This is the hand-held rear housing of a 63 A splash-proof plug, 20,000 a year, and distances run back from the shroud's floor. In front, the shell offers a 76 mm seal land with a 2 mm O-ring at 8.6 to 11.2, a two-start 76 x 3 thread to 20, and a flange 4 back with two opposite stop dogs, radius 47.2 to 50.2, reaching 6.4; two lock slides, 11.6 x 3.6 x 18, lie with their undersides at radius 42.6, draw back 4 to end at 24, and may be moved only by a 3 mm screwdriver. Terminal screws inside reach radius 32 at 35 back; behind, a gland nut engages a 66 x 3 thread from 127 to 137 with 15 Nm and presses a 57.4 mm grommet, coned to 51 at its front, 112 back, round cables up to 34.5 mm that pull with 120 N.

The grip insulates and takes knocks, so it is injection moulded in PA6 V0, with a 2.8 mm wall along the tube.

The seal bore is 79.2 mm, leaving 1.6 mm for the 2 mm cord: 20% squeeze, independent of where the thread stops. A tapered lead-in eases the ring in. The thread runs out into a cone, so a turning sleeve can form it, and the cone also gives room for the terminal screws.

Behind the round tube the section becomes six-sided, 56 mm across flats. That suits the hand, and inside it keeps the grip from turning on its core while the sleeve unscrews.

Two lugs reach 50 mm radius and hold the slides in covered tunnels. A slit 3.6 mm wide admits the screwdriver but no finger. Small holes notch each tunnel's sides for detents, and a dog on each lug meets the flange's.

The tail carries the nut's thread outside and the grommet's coned seat inside.

The model, in build123d:

```python
"""Grip."""

from math import cos, radians, sin, tan
from build123d import *

DRAFT, PLAY = 0.6, 0.2
FLANGE_R = 51
COLLAR_R = 42
JOINT_Z = -7
SPIGOT_D = 76
ORING_CORD = 2
SEAL_R = 39.6
LEAD_IN = 1.4
RELIEF_Z = -11.8
DOG_W = 3
DOG_L = 8
DOG_H = 2.4
GRIP_WALL = 2.8
CONE_Z, BEAD_R, BEAD_Z, TONGUE_R, TONGUE_W = -21, 38.5, -34.5, 42.6, 8.4
TUBE_R, TUBE_Z, FLATS_Z = 32.3, -43, -66
WAIST_AF, WAIST_CORNER, WAIST_Z, WAIST_TURN = 56, 10, -109, 45
NECK_R, NECK_Z = 31, -115
LUG_R, LUG_EDGE, LUG_RAMP, LUG_Z = 50, (43, 19), -56, -26
DIMPLE_AT, DIMPLE_TURN, DIMPLE_Z, DIMPLE_R = 49, -40, -19.5, 5
TAIL_D, THREAD_Z, TAIL_Z = 66, -127, -137  # gland thread
SEAT_R, SEAT_LIP_R, SEAT_Z, SEAT_CONE_Z = 28.7, 25.5, -112, -116
SLIDE_X, SLIDE_W, SLIDE_L, SLIDE_T = 42.6, 11.6, 18, 3.6
NOSE_Z = -2
SLIDE_TRAVEL = 4
SLIDE_PLAY = 0.3
BLADE_W, BLADE_T, BLADE_Z = 3.6, 1.4, -13.5  # a 3 mm screwdriver reaches the slide, a fingernail doesn't
PIP_L = 3.3
PIP_H = 0.9
PIP_Z = -17.8
CABLE_HOLE_R = 18.5
SLIDE_END_Z = NOSE_Z - SLIDE_L
ROOF_X = SLIDE_X + SLIDE_T + SLIDE_PLAY


def polar(r, angle):
    return r * cos(radians(angle)), r * sin(radians(angle))


def lean(length):
    """What the draft takes off over this length."""
    return abs(length) * tan(radians(DRAFT))


def level(z):
    return Plane.XY.offset(z)


def turned(*points):
    """An outline of (r, z) points, revolved about z."""
    with BuildPart() as body:
        with BuildSketch(Plane.XZ):
            Polygon(*points, align=None)
        revolve(axis=Axis.Z)
    return body.part


def hexagon(af, corner, z, turn):
    with BuildSketch(level(z)) as section:
        RegularPolygon(af / 2, 6, major_radius=False, rotation=turn)
        fillet(section.vertices(), corner)
    return section.sketch


def tube_section(r, z):
    with BuildSketch(level(z).rotated((0, 0, WAIST_TURN))) as section:
        Circle(r)
    return section.sketch


def waist_section(inset=0):
    return hexagon(WAIST_AF - 2 * inset, WAIST_CORNER - inset, WAIST_Z, WAIST_TURN)


def lug(inset=0):
    """A lug on the collar, ramped on one side and square on the other."""
    edge, crown, foot = (LUG_EDGE[0] - inset, LUG_EDGE[1] - inset), polar(LUG_R - inset, -12), polar(COLLAR_R - 1 - inset, LUG_RAMP)
    with BuildPart() as body:
        with BuildSketch(level(JOINT_Z)):
            with BuildLine():
                ThreePointArc(edge, (LUG_R - inset, 0), crown)
                ThreePointArc(crown, polar(LUG_R - 2.5 - inset, -30), foot)
                Polyline(foot, (foot[0], edge[1] + 1), edge)
            make_face()
        extrude(amount=LUG_Z - JOINT_Z - 2, taper=3)
        back = LUG_Z + inset
        add(turned((0, JOINT_Z), (FLANGE_R, JOINT_Z), (FLANGE_R, back + 1), (BEAD_R, back - 1), (0, back - 1)), mode=Mode.INTERSECT)
    return body.part


def lug_hollows():
    """The slide's tunnel and the pockets beside it, open to the front"""
    with BuildPart() as hollows:
        add(lug(inset=1.8))
        add(turned((0, JOINT_Z), (COLLAR_R - 0.3, JOINT_Z), (COLLAR_R - 0.1, LUG_Z), (0, LUG_Z)), mode=Mode.SUBTRACT)
        with BuildSketch(level(JOINT_Z)):
            Rectangle(2 * FLANGE_R, SLIDE_W + 5)
            with Locations((0, -28)):
                Rectangle(2 * FLANGE_R, 20, align=(Align.CENTER, Align.MAX))
        extrude(amount=LUG_Z, taper=-DRAFT, mode=Mode.SUBTRACT)
        with BuildSketch(level(JOINT_Z)):
            with Locations((SLIDE_X + SLIDE_T / 2, 0)):
                Rectangle(SLIDE_T + 2 * SLIDE_PLAY, SLIDE_W + 2 * SLIDE_PLAY)
        extrude(amount=SLIDE_END_Z - SLIDE_TRAVEL - JOINT_Z, taper=DRAFT)
    return hollows.part


inner_r = TUBE_R - GRIP_WALL
with BuildPart() as grip:
    # Collar, bead and round tube
    add(turned((0, JOINT_Z), (COLLAR_R, JOINT_Z), (COLLAR_R, CONE_Z), (BEAD_R - 2, BEAD_Z + 0.3),
               (BEAD_R, BEAD_Z), (BEAD_R - 0.6, BEAD_Z - 2), (TUBE_R, TUBE_Z), (TUBE_R, FLATS_Z), (0, FLATS_Z)))
    # Six flats run out of the tube and flare into the neck and the threaded tail
    loft([tube_section(TUBE_R, FLATS_Z), waist_section()])
    loft([waist_section(), tube_section(NECK_R, NECK_Z)])
    add(turned((0, NECK_Z), (NECK_R, NECK_Z), (NECK_R, THREAD_Z + 1), (TAIL_D / 2, THREAD_Z), (TAIL_D / 2, TAIL_Z), (0, TAIL_Z)))
    with PolarLocations(0, 2):
        add(lug())
    with Locations(level(DIMPLE_Z)), PolarLocations(DIMPLE_AT, 2, DIMPLE_TURN):
        Sphere(DIMPLE_R, mode=Mode.SUBTRACT)
    # A dog on each lug meets one on the flange
    with BuildSketch(level(JOINT_Z)):
        with PolarLocations(ROOF_X, 2):
            Rectangle(DOG_W - PLAY, DOG_L, align=(Align.MIN, Align.MAX))
    extrude(amount=DOG_H)
    # Two tongues bridge the groove in front of the bead
    with BuildSketch(Plane.YZ):
        Polygon((inner_r, CONE_Z - 1), (TONGUE_R, CONE_Z - 1), (TONGUE_R, CONE_Z - 4), (BEAD_R + 0.1, BEAD_Z - 0.5), (inner_r, BEAD_Z - 0.5), align=None)
        mirror(about=Plane.YZ)
    extrude(amount=TONGUE_W / 2, both=True, taper=2)
    # Seal bore, thread that runs out in the cone, terminal room and grommet seat
    add(turned((0, JOINT_Z), (SEAL_R + 3 * PLAY, JOINT_Z), (SEAL_R + lean(ORING_CORD), JOINT_Z - LEAD_IN), (SEAL_R - lean(ORING_CORD), RELIEF_Z),
               (SPIGOT_D / 2, RELIEF_Z), (SPIGOT_D / 2, CONE_Z), (BEAD_R - 5, BEAD_Z), (inner_r + 0.3, TUBE_Z + 1), (inner_r, FLATS_Z),
               (0, FLATS_Z)), mode=Mode.SUBTRACT)
    loft([tube_section(inner_r, FLATS_Z), waist_section(GRIP_WALL)], mode=Mode.SUBTRACT)
    add(turned((0, WAIST_Z), (CABLE_HOLE_R + 1, WAIST_Z), (CABLE_HOLE_R + 1.2, SEAT_Z), (SEAT_LIP_R, SEAT_Z), (SEAT_R, SEAT_CONE_Z),
               (SEAT_R + 0.3, TAIL_Z), (0, TAIL_Z)), mode=Mode.SUBTRACT)
    with PolarLocations(0, 2):
        add(lug_hollows(), mode=Mode.SUBTRACT)
    # A screwdriver slit over each slide, and four holes that notch its tunnel for the detents
    for turn in (0, 180):
        with BuildSketch(Rot(0, 0, turn) * Plane.YZ.offset(SLIDE_X - PLAY / 2).location):
            with Locations((0, BLADE_Z - SLIDE_TRAVEL / 2)):
                RectangleRounded(BLADE_W, SLIDE_TRAVEL + 2 * BLADE_T, 0.5)
            with Locations((0, PIP_Z - SLIDE_TRAVEL / 2)), GridLocations(SLIDE_W + PLAY, SLIDE_TRAVEL, 2, 2):
                Rectangle(2 * PIP_H, PIP_L - 0.5)
        extrude(amount=10, taper=-DRAFT, mode=Mode.SUBTRACT)

result = grip.part
```
